The vertical rod of a pipetting probe slides 145 mm in two plastic bushes of 5.99 mm bore. Heights count from its lower end. A holder and a clamp, both bored 5.97 mm, grip it from 0 to 24 mm, and a stop collar with the same bore from 226 to 235 mm, where the rod ends. A pinion of module 0.5 with 18 teeth, its axis 7 mm from the rod's, meets it between 60 and 205 mm and pushes with up to 44 N. A set screw at right angles to the pinion ends 2.75 mm from the axis. A 1.588 mm capillary runs down the middle. In a collision, 43 N acts sideways 198 mm below the lower bush. Sixty a year, above wet samples.

Guide, drive and conduit in one rod keep the probe slim, so the teeth are cut into the rod itself. The collision sizes it: 43 x 198 = 8500 N mm on a toothed section of about 18 mm³ is 470 MPa. Annealed 420 stainless steel would yield; hardened, it holds and also resists wear.

Thick-walled tube with a 2 mm bore passes the capillary. It is turned oversize, its teeth are milled while it is soft, then hardened, straightened and ground to 5.93 mm, which leaves 0.06 mm of play in the bushes.

There are 101 tooth gaps from 54 to 211 mm, so at least three are to spare beyond each end of travel. A ground flat 2.7 mm from the axis runs the full length, 0.05 mm from the set screw, and stops the rod turning. Both ends taper by 0.25 mm over 1 mm to enter the bushes and sockets.

The model, in CadQuery:

```python
"""Z rack. The rod's lower end is at z = -45, so a height above that end is z + 45."""

import math
import cadquery as cq

ROD_D = 6
ROD_BORE = 2
ROD_FLAT = 2.7
ROD_Z = (-45, 190)
ROD_GROUND = ROD_D - 0.07
ROD_LEAD_IN = (0.25, 1)
MODULE = 0.5
PINION_Z = 17
BACKLASH = 0.05
RACK_PITCH_Y = MODULE - ROD_D / 2
RACK_GAPS = range(-5, 96)  # counted from the gap at the pinion


def turned(*outline):
    """A solid of revolution about z through (radius, z)."""
    return cq.Workplane("XZ").polyline(outline).close().revolve(360, (0, 0), (0, 1))


def rod_outline():
    """Radius and height, as ground."""
    r, (step, length) = ROD_GROUND / 2, ROD_LEAD_IN
    return [(r - step, ROD_Z[0]), (r, ROD_Z[0] + length), (r, ROD_Z[1] - length), (r - step, ROD_Z[1])]


pitch, slope = math.pi * MODULE, math.tan(math.radians(20))
tip, root = RACK_PITCH_Y - 1.5 * MODULE, RACK_PITCH_Y + 1.25 * MODULE
half = {y: (pitch / 2 + BACKLASH) / 2 + (RACK_PITCH_Y - y) * slope for y in (tip, root)}

rod = turned((ROD_BORE / 2, ROD_Z[0]), *rod_outline(), (ROD_BORE / 2, ROD_Z[1]))
flat = cq.Workplane("XY", origin=(ROD_FLAT, -ROD_D, ROD_Z[0])).box(
    ROD_D - ROD_FLAT, 2 * ROD_D, ROD_Z[1] - ROD_Z[0], centered=False
)
gap = cq.Sketch().polygon(
    [(tip, -half[tip]), (root, -half[root]), (root, half[root]), (tip, half[tip]), (tip, -half[tip])]
)
gaps = (
    cq.Workplane("YZ", origin=(-ROD_D, 0, 0))
    .pushPoints([(0, PINION_Z + k * pitch) for k in RACK_GAPS])
    .placeSketch(gap)
    .extrude(2 * ROD_D)
)
rack = rod.cut(flat).cut(gaps)  # the flat keys it against turning

result = rack
```
